A NEMA 23 stepper has to be held in line with a screw and its coupling, against 2 N m of torque but no thrust. Measured along the screw axis from the mounting plate, there is a centring spigot 39.97 mm across and 2.5 mm high, a bearing cap 39.5 mm across up to 12 mm, and a 30 mm coupling from 14.2 to 54.2 mm whose two clamp screws must stay within reach; the plate has four M5 threads on a 47.14 mm square, and the motor has a 38.1 mm pilot, holes on the same square and a 21 mm shaft that must fill the coupling's last 13.5 mm. The part must come off over cap and coupling, clear a bed 35 mm below the axis, and be made 1,200 times a year.

Two parallel faces joined by walls make a closed frame. That is a slice of hollow extrusion, here 6063-T6 and 57 mm high. Both ends are machined while it is still a stiff tube.

At 60 mm long it leaves 5.8 mm between coupling and motor face, and the shaft still fills the hub. A 40 mm bore in the 9 mm foot fits the spigot and passes over the cap and coupling.

Both screw patterns share one square, so the foot's screws lie in line with the 7 mm side walls. I cut the walls down to 31 mm high, which lets the screws in from the sides and opens the way to the clamp screws. The motor's holes are plain, 5.2 mm, so a 4 mm hex driver passes straight through to the foot's screws.

CAD program (CadQuery, mm):

```python
"""Motor bracket. The origin is on the screw's axis in the face that meets the plate; y is up and z points to the motor."""

import cadquery as cq

CLEARANCE = {3: 3.4, 4: 4.5, 5: 5.5, 6: 6.4}
EDGE = 0.3  # broken edges
LEAD_IN = 0.5  # mouth of the foot's bore
CORNERS = ((-1, -1), (1, -1), (1, 1), (-1, 1))
FOOT_BORE = 40
NEMA_PILOT, NEMA_SQUARE = 38.1, 47.14
PILOT_PLAY = 0.08  # a motor's spigot may be 0.05 over
MOTOR_HOLE_D = 5.2  # for M5 bolts and nuts; a straight 4 mm driver passes through to the bracket's own screws
NEMA_HOLES = [(a * NEMA_SQUARE / 2, b * NEMA_SQUARE / 2) for a, b in CORNERS]
BRACKET_W, BRACKET_H, BRACKET_L, BRACKET_CORNER_R = 58, 57, 60, 3
FOOT_T, FACE_T = 9, 8
WALL_T, WALL_H, WALL_ROOT_R, WINDOW_R = 7, 31, 4, 1.5
RIBS, RIB_PITCH, RIB_W, RIB_DEPTH = 18, 1.8, 1, 0.35


def stepped_bore(*steps, lead_in=LEAD_IN):
    """The room of a bore below z = 0, from steps (diameter, depth), each with its lead-in."""
    points, top = [(0, 0)], 0
    for d, depth in steps:
        points += [(d / 2 + lead_in, -top), (d / 2, -top - lead_in), (d / 2, -depth)]
        top = depth
    points.append((0, -top))
    return cq.Workplane("XZ").polyline(points).close().revolve(360, (0, 0), (0, 1))


def bracket_body():
    """The hollow, ribbed extrusion, with its corners rounded."""
    middle = (0, 0, FOOT_T + window / 2)
    opening = (
        cq.Workplane(origin=middle)
        .box(BRACKET_W - 2 * WALL_T, BRACKET_H, window)
        .edges("|Y")
        .fillet(WINDOW_R)
    )
    groove = (
        cq.Workplane(origin=(0, 0, -BRACKET_H / 2))
        .polyline([(0, -RIB_W / 2), (RIB_DEPTH, 0), (0, RIB_W / 2), (-RIB_DEPTH, 0)])
        .close()
        .extrude(BRACKET_H)
        .val()
    )
    grooves = (
        cq.Workplane("XZ", origin=middle)
        .rarray(BRACKET_W, RIB_PITCH, 2, RIBS)
        .eachpoint(lambda loc: groove.moved(loc), True)
    )
    return (
        cq.Workplane()
        .box(BRACKET_W, BRACKET_H, BRACKET_L, centered=(True, True, False))
        .edges("|Z")
        .fillet(BRACKET_CORNER_R)
        .cut(opening)
        .cut(grooves)
    )


window = BRACKET_L - FOOT_T - FACE_T
# The walls are cut down above and below, to open the way to the screws.
notches = (
    cq.Workplane(origin=(0, 0, FOOT_T + window / 2))
    .pushPoints([(0, side * (WALL_H + BRACKET_H) / 2) for side in (-1, 1)])
    .box(2 * BRACKET_W, BRACKET_H, window)
    .edges("|X")
    .fillet(WALL_ROOT_R)
)
foot_bore = stepped_bore((FOOT_BORE, FOOT_T)).rotate((0, 0, 0), (1, 0, 0), 180)
pilot_bore = stepped_bore((NEMA_PILOT + PILOT_PLAY, FACE_T), lead_in=EDGE).translate((0, 0, BRACKET_L))

result = (
    bracket_body()
    .cut(notches)
    .cut(foot_bore)
    .cut(pilot_bore)
    .copyWorkplane(cq.Workplane(origin=(0, 0, FOOT_T)))
    .pushPoints(NEMA_HOLES)
    .hole(CLEARANCE[5], FOOT_T)
    .copyWorkplane(cq.Workplane(origin=(0, 0, BRACKET_L)))
    .pushPoints(NEMA_HOLES)
    .hole(MOTOR_HOLE_D, FACE_T)
)
```
